This link is the left leg of a dancing toy: it joins a crank in the body to an ankle. From the axis of a fixed guide post, with x outward, y up and z forward from the crank wheel's rear face, the crank turns about (-5.9, 33). Its pin, 5.7 mm across, runs at 4 mm radius and ends at z = -8 under a screw's flange. The post is 4.6 mm across between a 6.6 mm shoulder at z = -2.4 and an 8 mm socket at z = -8. With the crank pin inboard, the ankle's 2 mm pin lies along z at (12.5, -38.9), between cheeks 8.7 mm apart centred on z = -1.6. A sliding plate moves with the crank pin ahead of z = -2.3, from about 10 mm above the post. The leg leaves the body through a window in the hip's wall, open from z = -8.3 to 2.9; its sides run from (-6.5, -2) to (-3.5, -20) inboard and from (8.2, -2) to (13.5, -20) outboard. The leg shows below the hip. The boot may be pulled with 70 N in any direction. Yearly need: 100,000.

The crank both lifts the leg and swings it, so the link turns on the crank pin and slides on the post. The post's slot is 4.8 mm wide and allows 10 mm of travel for a stroke of 8.

A pull along the leg ends at the crank pin's eye. With 2 mm of wall each side and 5.2 mm of thickness it sees 70/(2 × 2 × 5.2) = 3.4 MPa. A pull across the boot is worse: at the ankle, 41 mm below the post, it makes 2.9 N·m, and more if it acts lower on the boot, just where the slot weakens the link. There I widen it to about 12.5 mm and add a rim 5 mm high in front and one 3 mm high behind. The front rim stops short of the sliding plate. This section is still to be tested.

Below the hip the link is 8.8 mm wide and 8 mm deep, cored from the front by pockets that leave a zigzag brace and even walls. 70 N forward or back at the sole bends this cored section, 46 mm higher, with 3.2 N·m; its section modulus is only about 46 mm³, so it sees 70 MPa. ABS yields at about 40 and would fail. I chose PA6 with 30% glass fibre, which bears about 100 MPa even when moist; it is coloured, since it is seen. The gate lies in the hollow below the crank pin's eye, so that the fibres run down the leg. They also wear what they rub on: the mould needs hardened steel, and the slot and the eye are greased with silicone. How the post and the crank pin wear is still to be tested.

The part in CadQuery (millimetres):

```python
"""Left leg link, of PA6 with 30% glass fibre, drawn with the crank pin inboard. x runs from the toy's middle and y from the floor, so the guide post stands at (26, 64); z is the brief's."""

import math
import cadquery as cq

PLAY = 0.2  # of moulded running fits, on the diameter
BOSS_D = 4.6
PIN_DRAFT = 0.55
LEAD_IN = 0.3
SOCKET_D = 8
BOOT_X = 42.3
SPLAY = 10
ANKLE_UP = 22
SOLE = [(39.1, 21.3, 15.5), (-23.1, 21.3, 15.5)]
SOLE_EDGE = 1.6
BOOT_LIFT = (SOLE[0][1] - SOLE_EDGE) * math.sin(math.radians(SPLAY)) + SOLE_EDGE * (1 - math.cos(math.radians(SPLAY)))
SLACK = 0.1
CRANK_MODULE = 1
CRANK_TEETH = 20
OUTPUT_AT = (0, 97)
THROW = 4
BORE_D = 2.12
CRANK_PIN_D = 5.6
GUIDE_AT = (26, 64)
LEG_BACK, LEG_T, LEG_DEPTH, LEG_W, LEG_INSET = -5.6, 3, 8, 8.8, 3
THIGH_BACK = -7.8  # inside the torso the link reaches further back
THIGH = [(-4, -9.8), (3, -9.8), (5.8, -5.5, 3), (5.8, 7, 3), (LEG_W / 2, 11, 3), (LEG_W / 2, 34), (-LEG_W / 2, 34), (-6.8, -4.6, 3)]
FRONT_RIM, BACK_RIM, BACK_RIM_H = (-12, 10.2), (3.5, 27), 3  # from and to, up the slot: one stops short of the sliding plate, the other of the hip's wall
RIM_GAP = 0.4  # round the guide post's shoulder and its socket


def polar(at, length, angle):
    return at[0] + length * math.cos(math.radians(angle)), at[1] + length * math.sin(math.radians(angle))


def bearing(a, b):
    return math.degrees(math.atan2(b[1] - a[1], b[0] - a[0]))


def centres(teeth, other, module):
    return module * (teeth + other) / 2 + SLACK


CRANK_X = centres(CRANK_TEETH, CRANK_TEETH, CRANK_MODULE)
CRANK_AT, CRANK_PIN_AT = (CRANK_X, OUTPUT_AT[1]), (CRANK_X - THROW, OUTPUT_AT[1])
ANKLE_AT = polar((BOOT_X, BOOT_LIFT), ANKLE_UP, 90 + SPLAY)
SHANK_AT = (ANKLE_AT[0] - LEG_INSET, ANKLE_AT[1])


def lean(length, draft):
    return abs(length) * math.tan(math.radians(draft))


def oblong(x0, x1, y0, y1):
    return [(x0, y0), (x1, y0), (x1, y1), (x0, y1)]


def outline(points, inset=0.0, z=0.0):
    """The wire round the corners (x, y) or (x, y, radius), moved inward by inset."""
    if sum(a[0] * b[1] - a[1] * b[0] for a, b in zip(points, points[1:] + points[:1])) < 0:
        points = points[::-1]
    corners = []
    for before, here, after in zip(points[-1:] + points[:-1], points, points[1:] + points[:1]):
        a, b = (cq.Vector(q[0] - p[0], q[1] - p[1], 0).normalized() for p, q in ((before, here), (here, after)))
        turn = math.atan2(a.cross(b).z, a.dot(b))
        inward = cq.Vector(0, 0, 1).cross(a + b).normalized()
        tip = cq.Vector(here[0], here[1], z) + inward * (inset / math.cos(turn / 2))
        r = max(here[2] - math.copysign(1, turn) * inset, 0.1) if here[2:] and here[2] else 0
        run = r * abs(math.tan(turn / 2))
        corners.append((tip - a * run, tip + inward * math.copysign(r / math.cos(turn / 2) - r, turn), tip + b * run))
    edges = []
    for (start, middle, end), following in zip(corners, corners[1:] + corners[:1]):
        if (end - start).Length > 1e-6:
            edges.append(cq.Edge.makeThreePointArc(start, middle, end))
        edges.append(cq.Edge.makeLine(end, following[0]))
    return cq.Wire.assembleEdges(edges)


def slab(points, z0, z1, draft=0.0):
    """The outline drawn from z0 to z1, narrowing by the draft."""
    foot = outline(points, 0, z0)
    if not draft:
        return cq.Workplane(obj=cq.Solid.extrudeLinear(foot, [], cq.Vector(0, 0, z1 - z0)))
    return cq.Workplane(obj=cq.Solid.makeLoft([foot, outline(points, lean(z1 - z0, draft), z1)], True))


def post(at, d, z0, z1, draft=0.0):
    """A round post or hole, d across at z0, narrowing by the draft."""
    if not draft:
        return cq.Workplane("XY", origin=(*at, z0)).circle(d / 2).extrude(z1 - z0)
    way = cq.Vector(0, 0, math.copysign(1, z1 - z0))
    return cq.Workplane(obj=cq.Solid.makeCone(d / 2, d / 2 - lean(z1 - z0, draft), abs(z1 - z0), cq.Vector(*at, z0), way))


def bar(a, b, width, z0, z1, draft=0.0):
    """A rib or slot with round ends about a and b."""
    way, span = bearing(a, b), math.dist(a, b)
    foot = cq.Workplane("XY", origin=((a[0] + b[0]) / 2, (a[1] + b[1]) / 2, z0)).slot2D(span + width, width, way)
    if not draft:
        return foot.extrude(z1 - z0)
    end = width - 2 * lean(z1 - z0, draft)
    return foot.workplane(offset=z1 - z0).slot2D(span + end, end, way).loft(ruled=True)


def mouthed(at, d, z0, z1):
    """A hole with a lead-in at its mouth."""
    step = math.copysign(LEAD_IN, z1 - z0)
    return (
        cq.Workplane("XZ", origin=(*at, 0))
        .polyline([(0, z0), (d / 2 + LEAD_IN * 0.8, z0), (d / 2, z0 + step), (d / 2, z1), (0, z1)])
        .close()
        .revolve(360, (0, 0), (0, 1))
    )


def leg_link():
    up, slot_way, front = bearing(SHANK_AT, GUIDE_AT), bearing(GUIDE_AT, CRANK_PIN_AT), LEG_BACK + LEG_DEPTH
    spare = math.dist(GUIDE_AT, CRANK_PIN_AT) - math.dist(GUIDE_AT, CRANK_AT)
    length, thigh_front, back = math.dist(SHANK_AT, GUIDE_AT) - THROW - 6.5, LEG_BACK + LEG_T, THIGH_BACK - BACK_RIM_H
    ends = [polar(GUIDE_AT, spare + s * (THROW + 1), slot_way) for s in (1, -1)]  # of the slot for the guide post

    def on_shank(along, across):
        return polar(polar(SHANK_AT, along, up), across, up - 90)

    def on_thigh(points):
        return [(*polar(polar(GUIDE_AT, along, slot_way), across, slot_way - 90), *r) for across, along, *r in points]

    leg = (
        slab(on_thigh(THIGH), THIGH_BACK, thigh_front)
        .union(bar(SHANK_AT, GUIDE_AT, LEG_W, LEG_BACK, thigh_front))
        .union(bar(on_shank(length + 3, 0), GUIDE_AT, LEG_W, LEG_BACK, THIGH_BACK))
        .union(post(CRANK_PIN_AT, CRANK_PIN_D + 4.2, THIGH_BACK, thigh_front))
        .union(slab([on_shank(a, s * LEG_W / 2) for a, s in ((0, 1), (length + 4, 1), (length + 4, -1), (0, -1))], thigh_front, front, 0.6))
    )
    for span, foot, top, passing in ((FRONT_RIM, thigh_front, front, BOSS_D + 2), (BACK_RIM, THIGH_BACK, back, SOCKET_D)):
        rim = slab(on_thigh(THIGH), foot, top, 0.6).intersect(slab(on_thigh(oblong(-LEG_W, LEG_W, *span)), foot, top, 0.6))
        leg = leg.union(rim).cut(bar(*on_thigh([(0, spare + s * THROW) for s in (1, -1)]), passing + 2 * RIM_GAP, foot, top, -0.6))
    leg = leg.union(post(ANKLE_AT, 6.6, LEG_BACK, front, 0.6))
    for k in range(5):  # pockets that leave a zigzag brace
        s, middle = (-1) ** k, 8.2 + 5.3 * k
        corners = [on_shank(middle - 4, s * 3.1), on_shank(min(middle + 4, length + 0.8), s * 3.1), on_shank(middle, s * -2.6)]
        leg = leg.cut(slab([(*c, 0.5) for c in corners], front, LEG_BACK + 1.6, 0.6))
    leg = (
        leg.cut(bar(on_shank(1, -2), on_shank(4.4, -2), 2.2, front, LEG_BACK + 1.6, 0.6))
        .cut(bar(*ends, BOSS_D + PLAY, THIGH_BACK, thigh_front + 0.01, -PIN_DRAFT))
        .cut(post(CRANK_PIN_AT, CRANK_PIN_D + PLAY, THIGH_BACK, 0, -PIN_DRAFT))
    )
    for mouth, floor in ((thigh_front, LEG_BACK - 0.4), (back, THIGH_BACK)):  # cored from both faces
        leg = leg.cut(bar(polar(ends[0], 7.2, slot_way), polar(CRANK_PIN_AT, -7, slot_way), BOSS_D, mouth, floor, 0.6))
    return leg.cut(mouthed(ANKLE_AT, BORE_D, front, LEG_BACK - 1))


result = leg_link()
```
